A visitor sensor on a short post starts our outdoor show, and it needs a small roof. One goes with each figure, 30 a year.

The sensor body is 48 × 48 mm with a flat top; use the centre of that top as datum. On the front, a domed lens of 12 mm radius looks out level. Its centre is 26 mm below the top and its foremost point 30 mm ahead of the datum. Rain falling up to 10° off vertical must miss that point, and the lens must keep its level view. Water must not stand on the roof. Nothing limits the space above or around it. The only loads are wind and the odd knock, and the top face is the only place to attach to.

The lens decides the width. A 74 mm square roof reaches 37 mm forward, 7 mm past the lens. Rain must then slant more than arctan(7/26) = 15° to hit the lens's foremost point. The underside is flat and level with the sensor's top, so nothing hangs into the view.

Above a 3 mm upright edge, four faces rise 27 mm to an 8 mm square. They slope at about 39°, so water runs off on every side; only the 8 mm flat on top can hold a drop. The roof overhangs the body by 13 mm all round, which also makes the drip fall clear of the housing.

I print it solid in PA12. At 30 a year a mould isn't worth making, and a solid block of about 70 cm³ has no pocket to hold water. The flat underside gives the whole 48 mm square for glue.

CAD program (CadQuery, mm):

```python
"""Sensor hood."""

import cadquery as cq

hood = (
    cq.Workplane("XY")
    .box(74, 74, 3, centered=(True, True, False))
    .faces(">Z")
    .workplane()
    .rect(74, 74)
    .workplane(offset=30 - 3)
    .rect(8, 8)
    .loft(combine=True)
)

result = hood
```
